- A level deck in a drone's fuselage, from which the camera turret hangs.
- Datum: the turret's pan axis. One frame's face is 134 mm ahead of it, the next 160 mm behind. Both are 6 mm thick, with slots 20.25 × 6.25 mm, 60 mm to each side.
- The skin's inside is about 127 mm from the centre line at the front and 133 mm at the rear.
- Four soft mounts with M6 studs: 80 mm to each side, 70 mm fore and aft. Four M6 stops: 80 and 98 mm.
- The turret's yoke turns in the deck's plane. It sweeps a 176 mm circle and sways 2 mm each way.
- Load: a 10 kg turret at 15 g, or 1.5 kN, acting 137 mm below the deck's middle. The stops hold the turret's plate 21 mm above that, so the lever is 158 mm: about 600 N up or down at each stop.
- 40 a year.

This is a flat panel that must be light and stiff and glue well to its surroundings, so I cut it from 6 mm aircraft plywood by laser. The thickness also fits the frames' slots.

Two tabs at each end, 20 mm wide, go through the frames and set the deck's place before the glue cures. The long edges follow the skin and are bonded to it, so the launch load leaves along the whole outline and not only through the tabs.

The yoke needs 176 mm plus 2 mm of sway on each side, 180 mm in all. The hole is 186 mm, which leaves 3 mm to spare. About 10 mm of wood remains between it and the nearest stud holes. All eight stud holes are 6.6 mm, which gives the M6 studs and bolts a little room to line up.

CAD program (CadQuery, mm):

```python
"""Turret deck. x runs to the left and y aft from the drone's nose, so the pan axis is at x = 0, y = 626; the underside is z = 0."""

import math
import cadquery as cq

SHELL = 1.5
GLUE = 0.12
THICK_PLY = 6
TAB = 20
HULL = [(0, 0), (10, 25), (60, 60), (120, 83), (200, 102), (300, 117), (420, 127), (560, 133), (720, 136), (900, 136), (1050, 132),
        (1220, 122), (1400, 106), (1580, 85), (1720, 66), (1830, 53), (1950, 44), (2080, 39), (2210, 36)]  # station, half width
POD = (10, 420, 1200, 1750)  # the round nose fills out to the pod between the first two stations, and is round again at the last
BACK, BELLY, SQUARENESS, LEAN = -0.14, 0.27, 0.6, 0.035  # the pod's height and depth over its half width, its fullness and draft
TURRET_FRAME = (486, THICK_PLY, None)
FRONT_FRAME = (786, THICK_PLY, 46)
DECK_Z = 20
DECK_TABS = (-60, 60)
BALL_AT = (0, 626, -114)
DAMPER_XY = (80, 70)
DECK_HOLE = 186
SNUBBER_XY = (80, 98)
SIDES = (1, -1)  # left and right, or upper and lower


def hull_bends():
    """Second derivatives of the batten through the squares of the half widths."""
    ys, values = [y for y, _ in HULL], [w * w for _, w in HULL]
    factors, bends = [0], [0]
    for i in range(1, len(ys) - 1):
        before, after = ys[i] - ys[i - 1], ys[i + 1] - ys[i]
        pivot = 2 * (before + after) - before * factors[-1]
        factors.append(after / pivot)
        bends.append((6 * ((values[i + 1] - values[i]) / after - (values[i] - values[i - 1]) / before) - before * bends[-1]) / pivot)
    bends.append(0)
    for i in range(len(ys) - 2, 0, -1):
        bends[i] -= factors[i] * bends[i + 1]
    return bends


HULL_BENDS = hull_bends()


def half_width(y):
    k = min(max(sum(s <= y for s, _ in HULL) - 1, 0), len(HULL) - 2)
    (y0, w0), (y1, w1), bends = HULL[k], HULL[k + 1], HULL_BENDS
    t = (y - y0) / (y1 - y0)
    return math.sqrt((1 - t) * w0 ** 2 + t * w1 ** 2 + (((1 - t) ** 3 - (1 - t)) * bends[k] + (t ** 3 - t) * bends[k + 1]) * (y1 - y0) ** 2 / 6)


def hull_point(y, turn, side, depth=0):
    """On the upper (1) or lower (-1) shell at station y; turn runs from the left seam (0) to the right one (pi)."""
    def surface(y, turn):
        rise, fall = (min(max((y - a) / (b - a), 0), 1) for a, b in (POD[:2], POD[2:]))
        pod = rise * rise * (3 - 2 * rise) * (1 - fall * fall * (3 - 2 * fall))
        w, n, c, s = half_width(y), 2 + SQUARENESS * pod, math.cos(turn), math.sin(turn)
        r = (abs(c) ** n + abs(s) ** n) ** (-1 / n)
        z = w * (1 + pod * (BACK if side > 0 else BELLY)) * r * s
        return cq.Vector((w - LEAN * pod * z) * r * c, y, side * z)
    point = surface(y, turn)
    if not depth:
        return point
    along = surface(y, turn + 1e-4) - surface(y, turn - 1e-4)
    outward = cq.Vector(along.z, 0, -along.x).normalized() * side
    slope = (surface(y + 0.05, turn) - surface(y - 0.05, turn)).dot(outward) * 10
    return point - outward * (depth * math.hypot(1, slope))


def solve(test, low, high):
    """Where test changes from true to false."""
    for _ in range(24):
        middle = (low + high) / 2
        low, high = (middle, high) if test(middle) else (low, middle)
    return low


def hull_x(y, z, depth):
    side = 1 if z >= 0 else -1
    return hull_point(y, solve(lambda t: abs(hull_point(y, t, side, depth).z) < abs(z), 0, math.pi / 2), side, depth).x


def between(a, b, t):
    return a + (b - a) * t


UNDER_SHELL = SHELL + GLUE


def arcs(outline, points):
    """A fair line of arcs through an odd number of points, from the first, where the outline has come to."""
    for b, c in zip(points[1::2], points[2::2]):
        outline = outline.threePointArc(b, c)
    return outline


def shelf_blank(front, rear, edge, tabs):
    """A plate between two frames, with tabs into both; edge gives its half width at a station."""
    y0, y1 = front[0] + front[1], rear[0]
    left = [(edge(y), y) for y in (between(y0, y1, k / 8) for k in range(9))]
    right = [(-x, y) for x, y in left[::-1]]
    outline = arcs(cq.Workplane("XY").moveTo(*left[0]), left)
    plate = arcs(outline.lineTo(*right[0]), right).close().extrude(THICK_PLY)
    tab_y0, tab_y1 = front[0], y1 + rear[1]
    strips = (
        cq.Workplane("XY")
        .pushPoints([(x, (tab_y0 + tab_y1) / 2) for x in tabs])
        .rect(TAB, tab_y1 - tab_y0)
        .extrude(THICK_PLY)
    )
    return plate.union(strips)


TURRET_DAMPERS = [(a * DAMPER_XY[0], b * DAMPER_XY[1]) for a in SIDES for b in SIDES]
SNUBBERS = [(a * SNUBBER_XY[0], b * SNUBBER_XY[1]) for a in SIDES for b in SIDES]

deck = shelf_blank(TURRET_FRAME, FRONT_FRAME, lambda y: hull_x(y, DECK_Z + THICK_PLY, UNDER_SHELL), DECK_TABS)
ball_hole = cq.Workplane("XY").center(*BALL_AT[:2]).circle(DECK_HOLE / 2).extrude(THICK_PLY)
screw_holes = (
    cq.Workplane("XY")
    .center(*BALL_AT[:2])
    .pushPoints(TURRET_DAMPERS + SNUBBERS)
    .circle(6.6 / 2)
    .extrude(THICK_PLY)
)

result = deck.cut(ball_hole).cut(screw_holes)
```
